Owners of a robotic lawn mower lift this lid by hand to reach the safety switch and the height screw. Measured from the middle of the rear axle (X forward, Y left, Z up), it turns about a line at X 452, Z 93, on two pivot blocks at Y ±47; each block has two fixing holes 25 mm apart along X and a top face at Z 98.15. The blocks are screwed to the lid and turn with it round a fixed bar of 10 mm; their tops are open, so the lid must keep the bar in. Just inside the blocks, at Y ±39.7 to ±42.2, the bar has shoulders 14 mm across. Two chassis pedestals, with front faces at X 460.5, tops at Z 72 and Y from 26 to 60 on each side, must stop it at 60° open. Shut, it rests on the electronics lid at (134, ±62), Z 115, where two magnets of 8 x 3 mm lie 0.1 mm below the surface and should hold it. The tallest thing beneath reaches Z 135 at (194, -74). It is in sun and rain all season; make 20,000 a year.

A large coloured lid that stays in the sun needs a plastic that keeps its colour, so it is moulded in ASA with a 3 mm wall.

All the working features hang from the underside and point down, so the core forms them without slides. Four screw posts end at Z 98.15 on the pivot blocks. A rib between each pair closes the block over the bar, with 0.15 mm of play. Two more posts end at Z 115 on the electronics lid; each has a pocket 8.2 mm wide and 3.1 mm deep for a magnet that faces the one below. Set 0.1 mm back on both sides, the magnets never touch, and the plastic takes the closing knock.

Four ribs at Y ±39.5 and ±54.5 form the open stop. Their edges are cut to the pedestals' front faces as these lie at 60°, so they land along a line and not on a corner. They run on rearward as shallower ribs past the pivots.

The show side has five ripples 0.8 mm high, a slot, a shallow recess and a raised band on each flank.

The model, in build123d:

```python
"""Hood. The red hood: a centre panel with five ripples, a slot and a recess, and a raised band along each flank. It is hinged at the nose; magnets in its two rests keep it shut."""

import math
from bisect import bisect
from functools import cache
from itertools import accumulate
from build123d import *

WALL = 3
DRAFT = 0.8
BOSS_D = 8.6
PILOT_D = 3.2
ARCH_BASE = -70
HOOD_ARCHES = [(92, 134, -10, 112, 2.1), (100, 137, 12, 141, 2.6), (112, 140, 54, 148, 3.8), (132, 146, 103, 150, 4.3), (162, 152, 152, 150, 4.5),
               (203, 157, 203, 150, 4.7), (255, 159, 257, 148, 4.8), (303, 156, 312, 144, 5), (338, 151, 367, 138, 5.1), (357, 145, 422, 128, 5.2),
               (366, 142, 471, 111, 4.8), (370, 142, 504, 86, 3.6), (372, 143, 523, 49, 2.55), (373, 146, 528, -3, 2.1), (374, 149, 524, -55, 1.95)]
BAY_TOP = 110
SEAL_GAP = 2
HOOD_EDGE = [(70, 126.5), (120, 102), (172, 75), (300, 51), (432, 15), (472, 38), (494, 70), (496, 170)]
HOOD_REAR = [(66, 116), (112, 48), (117, 0)]
PANEL_HALF = 77
RIPPLE_X, RIPPLE_PITCH, RIPPLES, RIPPLE_SWEEP = 139, 21, 5, 28
SLOT_X, SLOT_HALF = 340, 62
RECESS_L, RECESS_HALF, RECESS_DEPTH = 62, 56, 0.6
FLANK_LINE, FLANK_STEP = [(128, 104), (200, 92), (300, 80), (400, 66), (500, 60)], 0.7
HINGE_AT = (452, 93)
HINGE_HALF = 47
HINGE_D = 10
HINGE_SEAT = 72
BLOCK_PITCH = 25
PEDESTAL_X = (430.5, 460.5)
HOOD_OPEN, HOOD_STOP_X, HOOD_STOP_Y = 60, (474, 493), 7.5
HOOD_RESTS, HOOD_MAGNET = [(134, 62), (134, -62)], (8, 3)
BLOCK_SEAT = HINGE_AT[1] + HINGE_D / 2 + 0.15
BAY_LID_Z = BAY_TOP + SEAL_GAP
CUT = Mode.SUBTRACT
FOOT = (Align.CENTER, Align.CENTER, Align.MIN)


def arch(foot, half, x, z, fullness, count=20):
    """Evenly spaced points of one arch of a skin; its flanks lean in a little, for draft."""
    up = Vector(x - foot, 0, z - ARCH_BASE)
    turns = [k * math.pi / 600 for k in range(601)]
    rise = [math.sin(t) ** (2 / fullness) if 0 < k < 600 else 0 for k, t in enumerate(turns)]
    fine = [Vector(foot, math.copysign(abs(math.cos(t)) ** (2 / fullness), math.cos(t)) * (half - 0.03 * up.Z * r), ARCH_BASE) + up * r for t, r in zip(turns, rise)]
    run = [0, *accumulate((b - a).length for a, b in zip(fine, fine[1:]))]
    spots = [(bisect(run, s := run[-1] * k / count) - 1, s) for k in range(1, count)]
    return [fine[0], *(fine[i] + (fine[i + 1] - fine[i]) * ((s - run[i]) / (run[i + 1] - run[i])) for i, s in spots), fine[-1]]


def ring_of(points):
    """A smooth closed outline through points."""
    return Wire([Edge.make_spline(points, periodic=True, parameters=list(range(len(points) + 1)))])


def skin(sections, inset, closed=False):
    """A solid lofted through flat sections of points, its surface moved inward by inset."""
    wires = []
    for i, row in enumerate(sections):
        last, points = len(row) - 1, []
        square = (row[last // 3] - row[0]).cross(row[2 * last // 3] - row[0]).normalized()
        for j, p in enumerate(row):
            along = row[(j + 1) % len(row)] - row[j - 1] if closed else row[min(j + 1, last)] - row[max(j - 1, 0)]
            inward = square.cross(along).normalized()
            onward = sections[min(i + 1, len(sections) - 1)][j] - sections[max(i - 1, 0)][j]
            points.append(p + inward * (inset * min(math.hypot(1, onward.dot(inward) / onward.dot(square)), 3)))
        wires.append(ring_of(points) if closed else Wire([Edge.make_spline(points, parameters=list(range(len(row)))), Edge.make_line(points[-1], points[0])]))
    return Solid.make_loft(wires)


@cache
def hood_skin(inset=0):
    """The whole rounded body from which the hood is cut."""
    return skin([arch(*row) for row in HOOD_ARCHES], inset)


def both_sides(half):
    """An outline from its left half, given as (x, y) toward the middle."""
    return half + [(x, -y) for x, y in half[::-1] if y]


def outline(points, radius=0):
    """A flat face that looks up, with rounded corners."""
    turn = sum(a[0] * b[1] - a[1] * b[0] for a, b in zip(points, points[1:] + points[:1]))
    face = Face(Wire.make_polygon(points if turn > 0 else points[::-1]))
    return face.fillet_2d(radius, face.vertices()) if radius else face


def frame(xs, half, radius, grow=0):
    """A rounded rectangle from xs[0] to xs[1], half wide to each side, grown all round."""
    return outline(both_sides([(xs[0] - grow, half + grow), (xs[1] + grow, half + grow)]), radius + grow)


def side_prism(profile, y0=-400, y1=400):
    """A profile of (x, z), drawn across the mower."""
    return Solid.extrude(Face(Wire.make_polygon([(x, y0, z) for x, z in profile])), (0, y1 - y0, 0))


def plan_prism(face, z0=-120, z1=220):
    return Solid.extrude(Pos(0, 0, z0) * face, (0, 0, z1 - z0))


def under(line, lift=0):
    """All that lies below a line of (x, z)."""
    return side_prism([(x, z + lift) for x, z in line] + [(line[-1][0], -200), (line[0][0], -200)])


def bosses(spots, root, tip, d, mode=Mode.ADD, draft=DRAFT):
    """Round bosses, or cored holes, along Z: d across at the tip and wider toward the root."""
    radii = (d / 2 + abs(tip - root) * math.tan(math.radians(draft)), d / 2)
    with Locations(*[(x, y, min(root, tip)) for x, y in spots]):
        Cone(*(radii if root < tip else radii[::-1]), abs(tip - root), align=FOOT, mode=mode)


def holes(spots, z0, z1, d, mode=CUT):
    """Straight holes along Z."""
    with Locations(*[(x, y, min(z0, z1)) for x, y in spots]):
        Cylinder(d / 2, abs(z1 - z0), align=FOOT, mode=mode)


def pilots(spots, mouth, floor, d=PILOT_D):
    """Cored holes for thread-forming screws, which narrow toward their floor."""
    bosses(spots, mouth, floor, d + 0.1 - 2 * abs(floor - mouth) * math.tan(math.radians(0.55)), CUT, 0.55)


def ribs(lines, root, tip, t=1.6, mode=Mode.ADD, draft=0.6):
    """Straight ribs between pairs of points, t thick at the tip."""
    solids, flare = [], abs(tip - root) * math.tan(math.radians(draft))
    for a, b in lines:
        run = Vector(*b) - Vector(*a)
        ends = [Wire.make_rect(run.length + 2 * f, t + 2 * f, Plane(Vector(*a, z) + run / 2, run, (0, 0, 1))) for z, f in ((root, flare), (tip, 0))]
        solids.append(Solid.make_loft(ends, ruled=True))
    add(solids, mode=mode)


def in_pairs(spots, pitch):
    return [(x + s * pitch / 2, y) for x, y in spots for s in (1, -1)]


HINGE_BLOCKS = [(HINGE_AT[0], s * HINGE_HALF) for s in (1, -1)]


def behind_hood(gap=0):
    """The plan of all that lies behind the hood's rear edge."""
    (x0, y0), (x1, y1), (x2, _) = [(x - gap, y) for x, y in HOOD_REAR]
    with BuildSketch() as plan:
        with BuildLine():
            RadiusArc((x0, y0), (x1, y1), 260)
            ThreePointArc((x1, y1), (x2, 0), (x1, -y1))
            RadiusArc((x1, -y1), (x0, -y0), 260)
            Polyline((x0, -y0), (x0, -200), (-150, -200), (-150, 200), (x0, 200), (x0, y0))
        make_face()
    return plan.face()


def off_hood(gap=0):
    """All that lies below and ahead of the hood's edge."""
    (x0, z0), (x1, z1) = HOOD_EDGE[0], HOOD_EDGE[-1]
    return side_prism([(x - gap * (x > 400), z + gap) for x, z in [(x0 - 130, z0), *HOOD_EDGE]] + [(x1, 260), (640, 260), (640, -200), (x0 - 130, -200)])


def bow(x, half, sweep, width):
    """A band across the hood, with its middle at x and its ends swept back."""
    with BuildSketch() as band:
        with BuildLine():
            for shift in (0, width):
                ThreePointArc((x - sweep + shift, half), (x + shift, 0), (x - sweep + shift, -half))
            for y in (half, -half):
                Line((x - sweep, y), (x - sweep + width, y))
        make_face()
    return band.face()


def hood_slot():
    with BuildSketch() as slot:
        add(bow(SLOT_X, SLOT_HALF - 3, 12, 7))
        with Locations(*[(SLOT_X - 6, s * (SLOT_HALF - 4)) for s in (1, -1)]):
            RectangleRounded(15, 9, 3)
    return slot.face()


seat, rest = BLOCK_SEAT, BAY_LID_Z + WALL
screws, stop_ribs = in_pairs(HINGE_BLOCKS, BLOCK_PITCH), [y + s * HOOD_STOP_Y for _, y in HINGE_BLOCKS for s in (1, -1)]
# a pedestal's front, swung back to where it meets the shut hood
front = [Vector(PEDESTAL_X[1] - HINGE_AT[0] + drop * math.tan(math.radians(DRAFT)), 0, HINGE_SEAT - HINGE_AT[1] - drop).rotate(Axis.Y, -HOOD_OPEN) for drop in (-10, 40)]
with BuildPart() as room:
    add(hood_skin(WALL))
    bosses(screws, 135, seat, BOSS_D - 0.6, CUT)
    ribs([((x - 9, y), (x + 9, y)) for x, y in HINGE_BLOCKS], 135, seat, 2, CUT, 0.5)
    bosses(HOOD_RESTS, 155, rest, HOOD_MAGNET[0] + 2.8, CUT, 0.5)
    for y in stop_ribs:  # the inner ones clear the hinge's shoulders
        ribs([((HINGE_AT[0] - 40, y), (HOOD_STOP_X[0] + 2, y))], 135, seat + 2.5 if abs(y) < HINGE_HALF else HINGE_AT[1], 1.5, CUT, 0.5)
    with BuildPart(mode=CUT):  # the stop's four ribs
        ribs([((HOOD_STOP_X[0], y), (HOOD_STOP_X[1], y)) for y in stop_ribs], 135, HINGE_SEAT, 1.4, draft=0.5)
        add(under([(HINGE_AT[0] + p.X, HINGE_AT[1] + p.Z) for p in front]), mode=CUT)
with BuildPart() as hood:
    add(hood_skin())
    add(hood_skin(-FLANK_STEP) & under(FLANK_LINE))
    add([off_hood(), plan_prism(behind_hood())], mode=CUT)
    ripples = [plan_prism(bow(RIPPLE_X + k * RIPPLE_PITCH, PANEL_HALF - 3, RIPPLE_SWEEP, 3.5), 120) for k in range(RIPPLES)]
    add([(hood_skin(-0.8) & ripple) for ripple in ripples])
    creases = [plan_prism(outline([(60, s * PANEL_HALF), (480, s * PANEL_HALF), (480, s * (PANEL_HALF + 2)), (60, s * (PANEL_HALF + 2))]), 90) for s in (1, -1)]
    add([crease.cut(hood_skin(0.7)) for crease in creases], mode=CUT)
    add(plan_prism(frame((SLOT_X - 2, SLOT_X + RECESS_L), RECESS_HALF, 6), 100).cut(hood_skin(RECESS_DEPTH), plan_prism(bow(SLOT_X - 40, SLOT_HALF - 3, 12, 43), 90, 230)), mode=CUT)
    add([room.part, plan_prism(hood_slot(), 100)], mode=CUT)
    pilots(screws[0::2], seat, seat + 13.2)
    pilots(screws[1::2], seat, seat + 21)
    bosses(HOOD_RESTS, rest, 145.5, HOOD_MAGNET[0] - 1.2, CUT, 0.5)
    holes(HOOD_RESTS, rest, rest + HOOD_MAGNET[1] + 0.1, HOOD_MAGNET[0] + 0.2)

result = hood.part
```
